This short shaft links a mitre gear to a spur gear inside a robot's wrist. Datum: the point where the mitre gears' axes cross, with distances outward.

- Mitre gear: module 2, 22 teeth, 15 mm bore, from 16.5 to 36.5 mm. A shim of about 0.5 mm behind it sets the mesh.
- Bearings: two 6205 (25 × 52 × 15), from 40 to 55 mm and from 73 to 88 mm.
- Spur gear: 17 mm bore, 22 mm long, with a recess 30 mm across and 3 mm deep in its outer face, its hub against the outer bearing. It goes on last and must come off in service without force on the bearings.
- Both gears are driven through 5 × 5 × 16 keys.
- A cover closes the space at 110.8 mm.
- 17 N m at up to 2,970 rpm, reversing, in grease.
- Two in each robot, 6,000 a year.

Everything goes on from the two ends, so the diameter is largest in the middle and steps down both ways. A 31 mm collar from 55 to 73 mm spaces the bearings. The 25 mm seats are ground for a light press fit.

Toward the mitre gear the shaft drops to 15 mm at 37 mm. That step carries the shim, so the mesh is set against solid steel. The outer end is 16.98 mm across: the spur gear slides over its key by hand, and a circlip in a groove at 107 mm keeps it.

The weakest place is the 15 mm end, where the key seat is 3 mm deep. Taken as a 12 mm shaft, it sees 50 MPa at 17 N m. Bending from the mitre gear comes on top and reverses with every turn, so I use 42CrMo4. The shaft is turned from bar, ground, and milled for two key seats. It ends at 110 mm, just under the cover.

The part in CadQuery (millimetres):

```python
"""Cross shaft."""

import cadquery as cq

SMALL_KEY = (5, 5, 16, 3)
SNUG = 0.02  # H7/g6: what is pushed together by hand, and drawn apart for service
HUB_FIT = 0.01  # H6/m5 under a keyed hub, which swells by 0.006 at most
JOURNAL_FIT = 0.012  # a bearing's turning ring, k5 or N6
BALL_6205_JOURNAL = 25 + JOURNAL_FIT
CLIP_BORE, CLIP_D, CLIP_WIDTH = 16.2, 20.8, 1  # DIN 471
SHIM = 0.5
J6_MITRE_BORE, J6_MITRE_END = 15, 36.5
CROSS_GEAR_BORE, CROSS_GEAR_SINK = 17, 3  # slides on over its key, and a circlip keeps it
CROSS_START, CROSS_STEPS = 17, [
    (J6_MITRE_BORE + HUB_FIT, J6_MITRE_END + SHIM),
    (BALL_6205_JOURNAL, 55),
    (31, 73),
    (BALL_6205_JOURNAL, 88),
    (CROSS_GEAR_BORE - SNUG, 110),
]
EDGE = 0.5


def stepped(start, steps):
    """The corners of a row of diameters (d, end) that begins at start."""
    starts = [start] + [end for _, end in steps]
    return [corner for (d, end), z in zip(steps, starts) for corner in ((d / 2, z), (d / 2, end))]


def key_seat(d, z, key):
    """The key in its seat on the +x side of a shaft along z."""
    width, height, length, depth = key
    floor = cq.Plane(origin=(d / 2 - depth, 0, z), xDir=(0, 0, 1), normal=(1, 0, 0))
    return cq.Workplane(floor).slot2D(length, width).extrude(height)


CROSS_SECTION = [(0, CROSS_START), *stepped(CROSS_START, CROSS_STEPS), (0, CROSS_STEPS[-1][1])]
CROSS_KEYS = [(J6_MITRE_BORE, 27), (CROSS_GEAR_BORE, 97.5)]
CROSS_CLIP = CROSS_STEPS[-1][1] - CROSS_GEAR_SINK

shaft = cq.Workplane("XZ").polyline(CROSS_SECTION).close().revolve(360, (0, 0, 0), (0, 1, 0))

# a chamfer on the rim of each end and shoulder
rims = [edge for face in shaft.faces("%PLANE").vals() for edge in face.outerWire().Edges()]
shaft = shaft.newObject(rims).chamfer(EDGE)

groove = (
    cq.Workplane("XY", origin=(0, 0, CROSS_CLIP))
    .circle(CLIP_D / 2)
    .circle(CLIP_BORE / 2)
    .extrude(CLIP_WIDTH + 0.1)
)
shaft = shaft.cut(groove)

for d, z in CROSS_KEYS:
    shaft = shaft.cut(key_seat(d, z, SMALL_KEY))

result = shaft
```
